- 10,000 a year, for a 260 g robot that drives on desks and printed mats.
- Must grip the floor and stay on its hub without glue, at up to 49 N mm of torque and 17 N of load.
- Rolling diameter: 42 mm, since the axle is 21 above the floor.
- Hub, measured from the wheel's middle plane (plus outboard): a channel of 24 dia from −2.6 to +2.6, between flanges of 26 dia that end at −3.8 and +5.7.
- Twelve white teeth stand on the hub's inboard side, out to radius 12.9 and back to −8.5. A reflective sensor inside them looks outward, and sees the tyre through the gaps. The gaps must look dark.
- Room: the chassis edge is at −11.5 inboard.
- Dust and hair on the floor.

Grip and stretch call for rubber, and the sensor calls for a dark one. Black natural rubber is compression moulded in two halves, with four segments that draw out radially for the tread.

The inner rib is 5.2 wide to fill the hub's channel. Its bore has a radius of 11.65 against the channel's 12, so it sits stretched by 3 %. Whether that alone holds the stall torque is to be tested. Beside the rib the bore opens to radius 13.1, clear of the flanges and the teeth.

The tyre is 19 wide, which leaves 2 mm to the chassis. Its section is symmetrical, so it can go on either way round. The crown falls by 0.7 on the radius toward each shoulder.

Twenty wavy grooves cross the tread, 1.3 deep at the middle and with a floor that falls toward the shoulders. Their flanks flare by 36 degrees, so that a segment covering a quarter of the tread can still pull straight out.

The part in build123d (millimetres):

```python
"""Tyre."""

import math
from build123d import *

WHEEL_D = 42
WHEEL_W = 19
CROWN_Z, CROWN_R = 6.8, 20.3  # where the crown turns into the shoulder
SHOULDER_R = 18.6
MOUTH_R = 14.7
MOUTH_DEEP = 3
GROOVES = 20
GROOVE_DEEP = 1.3
GROOVE_FALL = 1.4
GROOVE_FLOOR = 0.9
GROOVE_FLARE = 36  # lets the tread's segments draw out
GROOVE_WAVE = 0.9
SEAM_W, SEAM_DEEP = 0.4, 0.15
STRETCH = 0.35  # of the tyre's bore, on the radius
HUB_R = 13
CHANNEL_R, CHANNEL_W = 12, 5.2

half, bore, seat = WHEEL_W / 2, CHANNEL_R - STRETCH, HUB_R + 0.1
with BuildPart(mode=Mode.PRIVATE) as groove:  # a wave across the tread, whose floor falls toward the shoulders
    for k in range(-4, 5):
        z = k * (half + 1) / 4
        floor = WHEEL_D / 2 - GROOVE_DEEP - GROOVE_FALL * (z / half) ** 2
        with BuildSketch(Plane((floor, GROOVE_WAVE * math.sin(k * math.pi / 4), z), x_dir=(0, -1, 0), z_dir=(0, 0, 1))):
            rise = 2 * GROOVE_DEEP
            mouth = GROOVE_FLOOR / 2 + rise * math.tan(math.radians(GROOVE_FLARE))
            Polygon((-GROOVE_FLOOR / 2, 0), (GROOVE_FLOOR / 2, 0), (mouth, rise), (-mouth, rise), align=None)
    loft()
with BuildPart() as tyre:
    with BuildSketch(Plane.XZ):
        with BuildLine():
            Polyline((bore, 0), (bore, CHANNEL_W / 2), (seat, CHANNEL_W / 2), (seat, half - MOUTH_DEEP), (MOUTH_R - 0.2, half - MOUTH_DEEP), (MOUTH_R, half), (SHOULDER_R, half))
            crown = TangentArc((WHEEL_D / 2, 0), (CROWN_R, CROWN_Z), tangent=(0, 1))
            TangentArc(crown @ 1, (SHOULDER_R, half), tangent=crown % 1)
            mirror(about=Plane.XZ)
        make_face()
        with Locations((WHEEL_D / 2, 0)):  # the seam round the crown
            Rectangle(2 * SEAM_DEEP, SEAM_W, mode=Mode.SUBTRACT)
    revolve(axis=Axis.Z)
    with PolarLocations(0, GROOVES):
        add(groove.part, mode=Mode.SUBTRACT)

result = tyre.part
```
